- Two of these on each foot of a toy robot reach in under its body, so that it can stand on one foot.
- Datum: the foot bar's inner face, where the rod's end butts, and the sole.
- Foot bar: 6.5 mm high. A 2.3 mm tapping screw comes through it at height 3.25 and enters the rod by 7 mm, along its axis.
- The robot's centreline lies 38.6 mm from the datum face. Take its centre of mass at 90 mm height; it must not tip inward on a 10° slope.
- Room: the other foot's bar begins at 77 mm. Its two rods reach in past the middle in the same way; as the robot walks, their axes come no nearer than 17 mm to the axes of these.
- Load: the robot's 1.7 N, shared by two rods; feet set down up to three times a second.
- Table tops must not be scratched.
- 200,000 a year.

Length comes from the slope. The rod must pass the centreline by 90 × tan 10° = 16 mm, so it needs at least 55 mm. I make it 60 mm: it then reaches 21.4 mm past the middle, the robot tips at atan(21.4/90) = 13°, and 17 mm stay free to the other foot's bar. The rods of both feet then lie side by side for 2 × 21.4 = 43 mm; they measure 7.5 mm over the corners, so they pass each other with 9 mm to spare.

The section is a hexagon, 6.5 mm over its flats. That equals the bar's height, so a flat lies level with the sole.

A constant section with a hole down the middle can be extruded and simply sawn to length, with no mould and no drilling. The 1.8 mm bore is the pilot hole for the screw, at either end. PA6 is tough, holds the thread and is kind to table tops.

The part in CadQuery (millimetres):

```python
"""Toe rod. Hexagon tube, as high over its flats as the foot bar, so that both lie in the sole.

Drawn along z, with the origin on its axis at one end: the sole is at y = -3.25, and either end may butt against the bar.
"""

import math

import cadquery as cq

PILOT_HOLE = 1.8
FOOT_H = 6.5
TOE_L = 60

result = (
    cq.Workplane("XY")
    .polygon(6, FOOT_H / math.cos(math.pi / 6))
    .circle(PILOT_HOLE / 2)
    .extrude(TOE_L)
)
```
